- On a robot's climbing arm, stair edges push the lower run of a toothed belt inward. This piece backs the belt there.
- Datum: the arm's inner face, and the line of the belt's tooth tips.
- Belt: 25 mm wide, lying 7.5 to 32.5 mm from the arm's face. The straight run between its two wheels is 337 mm long.
- Arm: two M4 threads, 110 mm apart, on a line 20.5 mm inside the tooth tips. Their middle is 197 mm along the run from the large wheel's axle.
- The belt must run free when no stair presses on it.
- Load: up to 650 N at the belt's middle, the whole laden weight on one arm; belt speed 0.5 m/s.
- The same piece should fit left and right arms. 50 a year.

The belt slides on this piece under load, so it is acetal, which needs no oil. It is an L: a foot 8 mm thick on the arm, and a rail 9 mm thick that reaches 29 mm out behind the belt. The rail backs 21.5 of the belt's 25 mm.

It is 180 mm long and stands 0.5 mm off the tooth tips, so an unloaded belt runs free. The ends of the running face are rounded to 6 mm, so that no tooth catches.

The load acts 12 mm beyond the foot. If only 50 mm of the rail carried 650 N, the bending stress would be 6 × 650 × 12 / (50 × 9²) = 12 MPa, well within acetal.

The two 5 mm holes give the M4 screws 0.5 mm of play each way. The shape is the same from either end, so one piece serves both arms. It is milled in one set-up.

CAD program (CadQuery, mm):

```python
"""Track guide. Its foot lies on the arm's inner face at z = 0; the belt slides on y = 0, which is 0.5 inside the line of its unloaded tooth tips."""

import cadquery as cq

CLEAR = {3: 3.4, 4: 4.5, 5: 5.5, 6: 6.6, 8: 9}
GUIDE_L = 180
GUIDE_W = 37
GUIDE_RAIL = 9
GUIDE_H = 29
GUIDE_FOOT = 8
GUIDE_SCREWS = [(-55, -20), (55, -20)]

guide = (
    cq.Workplane("YZ")
    .polyline([
        (0, 0),
        (-GUIDE_W, 0),
        (-GUIDE_W, -GUIDE_FOOT),
        (-GUIDE_RAIL, -GUIDE_FOOT),
        (-GUIDE_RAIL, -GUIDE_H),
        (0, -GUIDE_H),
    ])
    .close()
    .extrude(GUIDE_L / 2, both=True)
    .edges("|Z and >Y")
    .fillet(6)
    .faces(">Z")
    .workplane(origin=(0, 0, 0))
    .pushPoints(GUIDE_SCREWS)
    .hole(CLEAR[4] + 0.5, GUIDE_FOOT)
)

result = guide
```
